We need a coil former for two small solenoids in a circuit breaker: 3,000 a year, two in each product.

Taking the coil's axis as datum, a fixed steel core of 12 mm diameter enters from one end and a plunger of 11.9 mm slides in from the other. The earthed steel yoke leaves 24 mm between its end plates and 30 mm between its side walls. The finished winding may reach 27 mm diameter, with 0.4 mm of tape over it, and needs a section of at least 125 mm2.

The coils work at up to 110 V in short pulses, in air at 45 °C. Winding tension presses on the former, and the plunger must never bind. The material has to be self-extinguishing.

The thin tube sets the shape: every tenth of wall is lost to copper. Glass-filled PBT, V0 grade, stays stiff in thin walls and insulates the winding from the yoke.

The bore is 12.2 mm in the middle, 0.3 mm over the plunger, and widens by 0.6 degrees toward both ends. It is cored from both ends, so its tightest place is in the middle and both cores draw. With a 14.2 mm hub the wall is still 0.88 mm at the mouths.

Cheeks of 28 mm diameter clear the yoke's walls by 1 mm. They are 1.1 mm thick at the hub and 1.0 mm at the rim, which lets the two side slides draw. A 0.4 mm radius strengthens their root.

The former is 23.8 mm long, within 0.1 mm either way, so it has 0.1 to 0.3 mm of play between the yoke's end plates. With a nominal length of 24 mm it would have none, and one moulded 0.1 mm too long would keep the yoke from closing.

This leaves 21.6 x 6.4 = 138 mm2 for the winding.

The part in build123d (millimetres):

```python
"""Short bobbin."""

import math
from build123d import *

DRAFT = 0.6
CORE_D = 12
BOBBIN_D = 28
BOBBIN_HUB = 14.2
CHEEK = 1.1
CHEEK_ROOT = 0.4
SHORT_COIL = 24
END_PLAY = 0.2  # between the yoke's end plates


def outline(*corners):
    """A polygon; a third number rounds that corner."""
    if sum(a[0] * b[1] - a[1] * b[0] for a, b in zip(corners, corners[1:] + corners[:1])) < 0:
        corners = corners[::-1]
    with BuildSketch() as sketch:
        Polygon(*[c[:2] for c in corners], align=None)
        for radius in sorted({c[2] for c in corners if len(c) > 2}):
            fillet([sketch.vertices().sort_by_distance((*c[:2], 0))[0] for c in corners if c[2:] == (radius,)], radius)
    return sketch.sketch


length = SHORT_COIL - END_PLAY

# Its bore widens toward both ends, and its cheeks thin toward the rim
bore, hub, rim = CORE_D / 2 + 0.1, BOBBIN_HUB / 2, BOBBIN_D / 2
mouth = bore + length / 2 * math.tan(math.radians(DRAFT))
cheek = [(mouth, 0), (rim - 0.1, 0), (rim, CHEEK - 0.1), (hub, CHEEK, CHEEK_ROOT)]
with BuildPart() as part:
    revolve(Plane.XZ * outline((bore, length / 2), *cheek, *[(r, length - z, *root) for r, z, *root in cheek[::-1]]), Axis.Z)

result = part.part
```
